Rear end of a hollow robot motor: it holds the fixed shaft bearing and the encoder that reads the shaft. Two per robot, 3,000 a year.

Datum: the motor frame's rear face, distances going back, angles about the axis.
- Frame: 104 mm outside, 82.5 mm bore. Four M4 tie screws on 96 mm, first at 22.5°.
- Bearing 52 × 7 mm, from 2 in front of the datum to 5 behind. It takes 215 N of thrust both ways; a 3 mm ring with three M3 threads on 61 mm, first at 0°, clamps it from the front.
- Encoder: 70 mm outside, seat at 12, three M3 screws on 61 mm, first at 60°.
- The lock nut ends at 29 and the shaft at 30, where a lid closes the bell with four M3 screws on 77 mm, first at 45°.
- Encoder connector at 0°, centred at 23: flange 12 × 26 mm, M3 screws 19 mm apart, 9 mm lead hole. A key must reach the nut's set screw at 25, also at 0°.
- An M4 earth screw that can be reached from behind.

The encoder's reading gap depends on the distance from bearing to encoder seat, so both are turned in one piece of 6061 tube.

The bearing's seat is 0.1 mm shallower than the ring, so the clamping ring presses on the bearing before it meets the bell. Its three screws come from the encoder's side, in counterbores, and share the 215 N at 72 N each. They alternate with the encoder's screws on the same 61 mm circle.

An 8 mm flange takes the tie screws. Behind it the outside drops to 84 mm, so that their 7 mm heads clear the hub. This leaves a 7 mm wall round the encoder, with the lid's threads in its middle.

A flat 39.9 mm from the axis seats the connector. Its 9 mm lead hole spans 18.5 to 27.5 mm, so a key passes through it to the lock nut before the connector goes on. The earth thread goes through the flange beside the hub.

CAD program (FreeCAD, mm):

```python
"""End bell. The motor frame's rear face is at z = -60, and the bell's rear looks down, toward -z. Angles run from +x toward +y, anticlockwise seen from the front."""

import math
import FreeCAD as App
import Part
from FreeCAD import Vector


def circle(pcd, count, start=0):
    """Places on a bolt circle."""
    turns = [math.radians(start + 360 * k / count) for k in range(count)]
    return [(pcd / 2 * math.cos(a), pcd / 2 * math.sin(a)) for a in turns]


def polar(radius, *angles):
    return [circle(2 * radius, 1, angle)[0] for angle in angles]


def pairs(*places):
    """Each place and its mirror image in y."""
    return [(x, side * y) for x, y in places for side in (-1, 1)]


def tan(degrees):
    return math.tan(math.radians(degrees))


PITCH = {3: 0.5, 4: 0.7, 5: 0.8, 6: 1, 8: 1.25}
CLEAR = {3: 3.4, 4: 4.5, 5: 5.5, 6: 6.6, 8: 9, 10: 11}
SLIP = 0.04
CLOSE = 0.01  # play of the pilot that centres the bell in the frame's bore
LEAD_IN = 0.5
TIE_SCREWS = circle(96, 4, 22.5)
FRAME_D = 104
FRAME_BORE = 82.5
FRAME_END = -60
BEARING_OD = 52
BEARING_B = 7
REAR_BEARING = -65
BEARING_WEB = 48
RETAINER_SCREWS = circle(61, 3)
RETAINER_HEADS = -66.5
NIP = 0.1
BELL_FLANGE = -68
BELL_HUB = 84
BELL_END = -90
ENCODER_ROOM = 70
ENCODER_SEAT = -72
ENCODER_SCREWS, BELL_SCREWS, BELL_THREAD = circle(61, 3, 60), circle(77, 4, 45), 9
MOTOR_EARTH_TURN = -35
MOTOR_EARTH = polar(47, MOTOR_EARTH_TURN)  # in the bell's flange, for the lead from the power socket's earth contact
LEAD_HOLE = 9
ENCODER_LEAD = -83
BELL_FLAT = 39.9
FLAT_W = 20
RECEPTACLE = (12, 26)
RECEPTACLE_T = 3
RECEPTACLE_SCREWS = pairs((0, 9.5))


def chamfered(profile):
    """A turned profile of (radius, z); a third number chamfers that corner."""
    out = []
    for k, corner in enumerate(profile):
        for other in (profile[k - 1], profile[(k + 1) % len(profile)]) if len(corner) > 2 else ():
            part = corner[2] / math.dist(corner[:2], other[:2])
            out.append(tuple(a + (b - a) * part for a, b in zip(corner[:2], other[:2])))
        out += [corner] * (len(corner) == 2)
    return out


def turned(profile):
    """The solid of a profile that is revolved about z."""
    points = [Vector(r, 0, z) for r, z in chamfered(profile)]
    face = Part.Face(Part.makePolygon(points + points[:1]))
    return face.revolve(Vector(0, 0, 0), Vector(0, 0, 1), 360)


def drill_depth(size, depth):
    """How deep a blind thread is drilled."""
    return depth + 3 * PITCH[size]


def tapped(size, depth):
    """A blind tapped hole that goes up from the origin, with the tap drill's run-out and point."""
    core, deep = (size - PITCH[size]) / 2, drill_depth(size, depth)
    return turned([(0, 0), (size / 2, 0), (size / 2, depth), (core, depth), (core, deep), (0, deep + core * tan(20))])


def pilot(d, play=SLIP):
    return (d - play) / 2


def radial(z, turn=0, r=0):
    """A placement whose z points away from the axis."""
    return (App.Placement(Vector(0, 0, 0), App.Rotation(Vector(0, 0, 1), turn))
            * App.Placement(Vector(r, 0, z), App.Rotation(Vector(0, 1, 0), 90)))


def socket_seat(wall):
    """What is cut for a motor socket, whose seat is z = 0: a flat, and the hole for its leads."""
    flat = Part.makeBox(FLAT_W, 2 * RECEPTACLE[1], RECEPTACLE_T, Vector(-FLAT_W / 2, -RECEPTACLE[1], 0))
    leads = Part.makeCylinder(LEAD_HOLE / 2, wall + 1, Vector(0, 0, -wall - 1))
    return flat.fuse(leads)


ENCODER_SOCKET_SEAT = radial(ENCODER_LEAD, 0, BELL_FLAT)
BELL_WALL = 7
BELL_FACE = REAR_BEARING + BEARING_B - NIP
BELL_PROFILE = [(ENCODER_ROOM / 2, BELL_END, LEAD_IN), (BELL_HUB / 2, BELL_END, LEAD_IN), (BELL_HUB / 2, BELL_FLANGE), (FRAME_D / 2, BELL_FLANGE, LEAD_IN), (FRAME_D / 2, FRAME_END, LEAD_IN),
                (pilot(FRAME_BORE, CLOSE), FRAME_END), (pilot(FRAME_BORE, CLOSE), BELL_FACE, LEAD_IN), (BEARING_OD / 2, BELL_FACE, LEAD_IN), (BEARING_OD / 2, REAR_BEARING),
                (BEARING_WEB / 2, REAR_BEARING), (BEARING_WEB / 2, ENCODER_SEAT), (ENCODER_ROOM / 2, ENCODER_SEAT)]
RETAINER_COUNTERBORE = 6

bell = turned(BELL_PROFILE)
cuts = []
for x, y in TIE_SCREWS:
    cuts.append(Part.makeCylinder(CLEAR[4] / 2, -BELL_END, Vector(x, y, BELL_END)))
for x, y in ENCODER_SCREWS:
    cuts.append(tapped(3, 8).translated(Vector(x, y, ENCODER_SEAT)))
for x, y in BELL_SCREWS:
    cuts.append(tapped(3, BELL_THREAD).translated(Vector(x, y, BELL_END)))
for x, y in MOTOR_EARTH:
    cuts.append(Part.makeCylinder(2, FRAME_END - BELL_FLANGE, Vector(x, y, BELL_FLANGE)))
for x, y in RETAINER_SCREWS:
    hole = Part.makeCylinder(CLEAR[3] / 2, BELL_FACE - ENCODER_SEAT, Vector(x, y, ENCODER_SEAT))
    counterbore = Part.makeCylinder(RETAINER_COUNTERBORE / 2, RETAINER_HEADS - ENCODER_SEAT, Vector(x, y, ENCODER_SEAT))
    cuts.append(hole.fuse(counterbore))
seat = [socket_seat(BELL_FLAT - ENCODER_ROOM / 2)]
for x, y in RECEPTACLE_SCREWS:
    seat.append(Part.makeCylinder(1.5, BELL_WALL, Vector(x, y, -BELL_WALL)))
cuts += [shape.transformed(ENCODER_SOCKET_SEAT.toMatrix()) for shape in seat]

for shape in cuts:
    bell = bell.cut(shape)

result = bell.removeSplitter()
Part.show(result)
```
